An engine hood is held shut by this tongue, which a key turns through 90 degrees on a shaft ending in an 8 mm square, 5.5 mm long, with an M6 thread in its end. Beside the shaft stands a fixed plate 8 mm thick, its near face 20 mm from the shaft's axis. A slot in that plate reaches from 12.5 mm above the axis to 42 mm below it and, measured along the shaft, from 0.5 mm before the square's shoulder to 9.5 mm beyond it. Open, the tongue hangs down and clears the plate; shut, it lies level in the slot. It should bear a 500 N upward pull on the hood, outdoors. We build 25 a year.

The tongue needs reach when shut and a narrow body when open. It extends 42 mm from the shaft's axis, so it passes through the plate and stands 14 mm beyond. Round the shaft its radius is 14 mm, which leaves 6 mm to the plate when it hangs down. It tapers to a 10 mm radius at the tip and enters the slot easily.

It is 6 mm thick. The square is 5.5 mm long, so the end screw clamps the tongue and not the shaft. In the slot it has 0.5 mm in front and 3.5 mm behind.

At 500 N on the plate's far face, the moment is 14 Nm. Through the 8.3 mm square hole that gives 18 N/mm², which plain S355 bears easily. The same moment turns the tongue toward open, and the slot is open below and doesn't stop it. The lock must therefore hold 14 Nm at its square with the key out; a detent that a key can overcome won't do.

Laser cutting makes outline and square together. Tumbling takes off the burrs, and zinc protects the rubbing faces, where paint would wear off.

The model, in CadQuery:

```python
"""Lock tongue, drawn shut: the shaft's axis is z and its end points to -z, the square's shoulder lies at z = -24, +y is up, and the plate stands toward -x."""

import math
import cadquery as cq

TONGUE = 32
TONGUE_T = 6
TONGUE_DEEP = 24
LOCK_SQUARE = 8

# direction from each circle's centre to its upper tangent point
x = -(14 - 10) / TONGUE
y = math.sqrt(1 - x**2)

result = (
    cq.Workplane("XY")
    .workplane(offset=-TONGUE_DEEP)
    .moveTo(14 * x, 14 * y)
    .lineTo(-TONGUE + 10 * x, 10 * y)
    .threePointArc((-TONGUE - 10, 0), (-TONGUE + 10 * x, -10 * y))
    .lineTo(14 * x, -14 * y)
    .threePointArc((14, 0), (14 * x, 14 * y))
    .close()
    .moveTo(0, 0)
    .rect(LOCK_SQUARE + 0.3, LOCK_SQUARE + 0.3)
    .extrude(-TONGUE_T)
)
```
